- Fixed core of a robot joint: it holds gear, output bearing, motor and link. Four a year.
- z = 0 is the joint's split; output is toward +z.
- Gear ring: 84.98 across, 10 wide, seated at +2.9, twelve M4 on a 75 circle. Its cup, 63.1 across, passes on through.
- Bearing's inner ring: bore 70, from +11.4 to +19.4, clamped by a nut M69 x 0.75, 3.8 high.
- Motor side: a centring disc, 86.99 across, from −9.5; a flange at −11 with twelve M4 on a 100 circle.
- Link: bore 114 from −11 to the split, up to twelve M3 radial screws at −5.5, midway between the flange's.
- A ring turns round it from +0.3: bore 95 up to +8.7, then 81 to the bearing.
- Torque: 180 N·m peak, plus the leg's bending through the bearing.
- Dry rooms; grease inside.

Gear, bearing and motor must share one axis, so a single turned piece carries all their seats. It is 7075, turned from tube.

The gear ring sits in an 85 mm bore against a shoulder. Its twelve M4 screws share 180 / 0.0375 = 4,800 N, or 400 N each. Outside, the neck is 93 mm, which gives a 4 mm wall and runs 1 mm inside the turning ring. A step of 79.6 mm follows, and keeps metal over the ends of those screw holes.

Then come the bearing's 70 mm seat and the nut's thread. A 65 mm bore lets the cup through. The thinnest full ring is the relief before the thread, with 1.4 mm of wall.

The rim, 113.9 mm across and 10.7 long, is the link's spigot. Its radial M3 threads sit midway between the flange's M4 holes, so the two rows don't meet.

CAD program (FreeCAD, mm):

```python
"""Gear housing L."""

import math

import FreeCAD as App
import Part
from FreeCAD import Vector

SLIP = 0.1  # a spigot's clearance in a milled bore, off the spigot's diameter
EDGE = 0.3  # lead-in on every turned edge
PITCH = {3: 0.5, 4: 0.7, 5: 0.8, 6: 1.0, 8: 1.25}
SPLIT = 0.3  # housing and output ring, each from the split
FLANGE = 11  # length of the spigots that take the links
ROW = 5.5  # the rows of radial screws, from the split
ROW_TAP = 6.8
SHIELD_Z = -9.5  # front of the motor's bearing shield
ROLLER_BORE, ROLLER_OD, ROLLER_B = 70, 86, 8  # every joint's crossed roller bearing: its C0 is twice the 6.6 kN that a hard landing asks at hip or ankle roll
NUT_D = ROLLER_BORE - 1
NUT_H = 3.8
RELIEF = 1.4
SPLINE_SCREWS = 12
FLANGE_HOLES = 12

# A hollow strain wave cup set
size = 25
od = 85
width = 10
pcd = 75
screw = 4
screw_length = 14
lift = 2.4  # the circular spline, over the bearing shield
cup = 21.8  # from the circular spline's seat to the output face

teeth_d = 2.54 * size
seat = SHIELD_Z + lift + width
face = seat + cup
sensor_z = face - 1
nut_z = sensor_z - 0.5 - NUT_H
bearing_z = nut_z - ROLLER_B
shield_d = od + 2

# One size of drive unit
spigot = 114
row = 12  # radial screws
flange_pcd = 100
flange_screw = 4

row_angles = [15 + k * 360 / row for k in range(row)]


def polar(r, angle):
    return r * math.cos(math.radians(angle)), r * math.sin(math.radians(angle))


def circle_of(pcd, count, z=0.0, start=0.0, down=False):
    """Places on a bolt circle; their z points out of the face."""
    turn = App.Rotation(Vector(1, 0, 0), 180 * down)
    return [App.Placement(Vector(*polar(pcd / 2, start + k * 360 / count), z), turn) for k in range(count)]


def radial(r, z, angles):
    """Places round a cylinder; their z points outward."""
    outward = App.Placement(Vector(r, 0, z), App.Rotation(Vector(0, 1, 0), 90))
    return [App.Placement(Vector(0, 0, 0), App.Rotation(Vector(0, 0, 1), a)) * outward for a in angles]


def half_section(*corners, edge=EDGE):
    """The half section of a turned piece through corners (diameter, z), with its square outer corners chamfered."""
    points = [Vector(d / 2, 0, z) for d, z in corners]
    sense = sum(a.cross(b).y for a, b in zip(points, points[1:] + points[:1]))
    out = []
    for a, b, c in zip(points[-1:] + points[:-1], points, points[1:] + points[:1]):
        shortest = min((b - a).Length, (c - b).Length)
        into, onward = (b - a).normalize(), (c - b).normalize()
        outer = into.cross(onward).y * sense > 0 and abs(into.dot(onward)) < 0.1
        if outer and shortest > 2.2 * edge:
            out += [b - into * edge, b + onward * edge]
        else:
            out.append(b)
    return Part.Face(Part.makePolygon(out + out[:1]))


def tapped(size, depth):
    """A blind tapped hole with its drill's run-out and point; the mouth is the origin, and it goes toward -z."""
    core, floor = size - PITCH[size], -depth - round(1.6 * PITCH[size], 1)
    thread = Part.makeCylinder(size / 2, depth + 0.5, Vector(0, 0, -depth))
    drill = Part.makeCylinder(core / 2, -depth - floor, Vector(0, 0, floor))
    point = Part.makeCone(0, core / 2, 0.3 * core, Vector(0, 0, floor - 0.3 * core))
    return thread.multiFuse([drill, point])


cup_room, nose_end, shoulder, step_d = round(teeth_d + 1.8), nut_z + NUT_H, ROLLER_BORE + 5.6, ROLLER_OD - 6.4

housing = half_section(
    (shield_d, -FLANGE), (spigot - SLIP, -FLANGE), (spigot - SLIP, -SPLIT),
    (od + 8, -SPLIT), (od + 8, bearing_z - 3.4), (step_d, bearing_z - 3.4), (step_d, bearing_z - 0.7), (shoulder, bearing_z - 0.7), (shoulder, bearing_z),
    (ROLLER_BORE, bearing_z), (ROLLER_BORE, nut_z - RELIEF + 0.2), (NUT_D - 1.2, nut_z - RELIEF + 0.2), (NUT_D - 1.2, nut_z + 0.2), (NUT_D, nut_z + 0.2),
    (NUT_D, nose_end), (cup_room, nose_end), (cup_room, seat), (od, seat), (od, SHIELD_Z), (shield_d, SHIELD_Z),
).revolve(Vector(0, 0, 0), Vector(0, 0, 1), 360)

spline_hole = tapped(screw, screw_length - width + 0.9)
flange_hole = Part.makeCylinder(flange_screw / 2, FLANGE + 1, Vector(0, 0, -FLANGE - 1))
row_hole = tapped(3, ROW_TAP)

holes = [spline_hole.transformed(p.toMatrix()) for p in circle_of(pcd, SPLINE_SCREWS, seat, down=True)]
holes += [flange_hole.transformed(p.toMatrix()) for p in circle_of(flange_pcd, FLANGE_HOLES)]
holes += [row_hole.transformed(p.toMatrix()) for p in radial(spigot / 2, -ROW, row_angles)]

result = housing.cut(holes)
Part.show(result)
```
